The roof closes the electric bay of a floor-standing grinder and lets a fitter reach in from above. Take the middle of its top face as the datum, with x across the cabinet.

Side panels stand left and right, their tops level with the roof. Their inner faces are at x = ±428 mm. Each has flanges that turn inward as far as x = ±380 mm, with inner faces 264 mm to the front and back. The fascias' edges meet the roof 266 mm to the front and back, and go on after it.

Two frame rails have outward faces at 263 mm, with M5 threads at x = -300, 0 and 300 mm, 33 mm below the datum.

Breaker, mains filter and controls need an opening of 680 x 200 mm, centred 100 mm forward. Its cover weighs 2.8 kg and has six M4 screws, 11 mm outside the opening's edges. An M5 earth stud, a part of its own, is welded under the roof at x = 100 mm, 170 mm back, for a wire to the frame. The roof is no step. Dry room air; 40 a year.

Flanges at front and back let the roof be screwed to the rails from outside, where the fascias then cover the screws. It is one 2 mm DC01 sheet, laser-cut, bent and powder-coated, with both flanges 50 mm deep. The earth stud is welded on before coating and masked, as powder would insulate it.

The corners need care, as the side panels' flanges already stand there. The roof's flanges stop at x = ±379.5 mm, 0.5 mm short of them. Beyond that the top runs on as flat ears, which fill the panels' corners with 0.7 mm to spare: they end at x = ±427.3 mm and 263.3 mm to the front and back. A 1.5 mm slit between ear and flange lets the bend end cleanly. With only 0.2 mm to spare the ears could jam: 0.08 mm of powder on each of the two faces leaves 0.04 mm, and a folded panel can come out 0.5 mm narrow, which takes 0.25 mm a side. Of 0.7 mm, powder and a narrow panel leave 0.29 mm.

The flanges hang 1 mm off the rails and are packed at each screw; 6.5 mm holes give the M5 screws 0.75 mm all round.

The hatch has 8 mm corner radii. Round it are six 5.4 mm holes for pressed-in M4 nuts, since 2 mm of sheet would hold fewer than three turns of thread.

CAD program (build123d, mm):

```python
"""Roof."""

from build123d import *

UP = (0, 0, 1)
DOWN = (0, 0, -1)
RIGHT = (1, 0, 0)
BACK = (0, 1, 0)
SIDES = (-1, 1)
CUT = Mode.SUBTRACT
WIDTH, DEPTH, HEIGHT = 860, 630, 1715
SKIN = 2
FASCIA_D = 49
SEAM_Y = DEPTH / 2 - FASCIA_D
PANEL_FLANGE = 50
EAR_GAP = 0.7  # from ear to side panel: room for two coats of powder and a panel folded 0.5 narrow
COVER_LAP = 22
ROOF_HATCH = (0, -100, 680, 200)  # x and y in the roof: the way to the breaker, filter, controls and upper fascia screws
CLINCH = {4: (5.4, 7.9, 2), 6: (8.7, 11, 4)}  # self-clinching nuts: hole, body and height
TUBE = 50
FOOT_PLATE_Z, PLATE_T = 115, 12
SILL_Z = FOOT_PLATE_Z + PLATE_T + TUBE / 2
POST_L = 1530
POST_Z = SILL_Z + TUBE / 2 + POST_L / 2
TOP_RAIL_Z = POST_Z + POST_L / 2 - TUBE / 2
ROOF_SCREWS = (-300, 0, 300)


def span(size, middle=0):
    return middle - size / 2, middle + size / 2


def at(point, way=UP):
    """A place whose z axis points along way."""
    return Plane(point, x_dir=UP if way[0] and way[1] else BACK if way[0] else RIGHT, z_dir=way).location


def block(x, y, z, mode=Mode.ADD, r=0, along=Axis.Z):
    """A box between three spans, with the edges along one axis rounded."""
    box = Solid.make_box(*(abs(b - a) for a, b in (x, y, z)), Plane((min(x), min(y), min(z))))
    add(box.fillet(r, box.edges().filter_by(along)) if r else box, mode=mode)


def rods(d, length, points, way=UP, mode=Mode.ADD):
    with Locations(*[at(p, way) for p in points]):
        Cylinder(d / 2, length, align=(Align.CENTER, Align.CENTER, Align.MIN), mode=mode)


def drill(d, depth, points, way=DOWN):
    rods(d, depth, points, way, CUT)


def clinch_holes(m, depth, points, way=DOWN):
    drill(CLINCH[m][0], depth, points, way)


def prism(sketch, z, mode=Mode.ADD, plane=Plane.XY):
    """A sketch drawn out between two heights over a plane."""
    add([Solid.extrude(plane.offset(z[0]) * face, plane.z_dir * (z[1] - z[0])) for face in sketch.faces()], mode=mode)


def outline(*points):
    return Face(Wire.make_polygon(points))


def folded(t, *path):
    """Section of a sheet with square bends of inside radius t; the metal lies left of the path."""
    points = [Vector(*p) for p in path]
    ways = [(b - a).normalized() for a, b in zip(points, points[1:])]
    lefts = [Vector(), *(Vector(-w.Y, w.X) * t for w in ways), Vector()]
    others = [p + a + b for p, a, b in zip(points, lefts, lefts[1:])]
    face = outline(*points, *others[::-1])
    for k in range(1, len(points) - 1):
        outer, inner = (points[k], others[k]) if ways[k - 1].cross(ways[k]).Z > 0 else (others[k], points[k])
        for corner, r in ((inner, t), (outer, 2 * t)):
            face = face.fillet_2d(r, [face.vertices().sort_by_distance(corner)[0]])
    return face


def cover_screws(hatch, z=0):
    return [(i * (hatch[2] + COVER_LAP) / 2, j * (hatch[3] + COVER_LAP) / 2, z) for i in (-1, 0, 1) for j in SIDES]


with BuildPart() as roof:
    prism(folded(SKIN, (SEAM_Y, -PANEL_FLANGE), (SEAM_Y, 0), (-SEAM_Y, 0), (-SEAM_Y, -PANEL_FLANGE)), span(WIDTH - 2 * PANEL_FLANGE - 1), plane=Plane.YZ)
    for s in SIDES:  # ears that fill the side panels' corners, beyond a bend relief
        block((s * (WIDTH / 2 - PANEL_FLANGE + 1), s * (WIDTH / 2 - SKIN - EAR_GAP)), span(2 * (SEAM_Y - SKIN - EAR_GAP)), (-SKIN, 0), r=SKIN)
    block(span(WIDTH - PANEL_FLANGE), span(2 * (SEAM_Y - 2.5 * SKIN)), (-SKIN, 0))
    drill(6.5, DEPTH, [(x, -DEPTH / 2, TOP_RAIL_Z - HEIGHT) for x in ROOF_SCREWS], BACK)
    with Locations(ROOF_HATCH[:2]):
        block(span(ROOF_HATCH[2]), span(ROOF_HATCH[3]), (-SKIN, 0), CUT, r=8)
        clinch_holes(4, SKIN, cover_screws(ROOF_HATCH))

result = roof.part
```
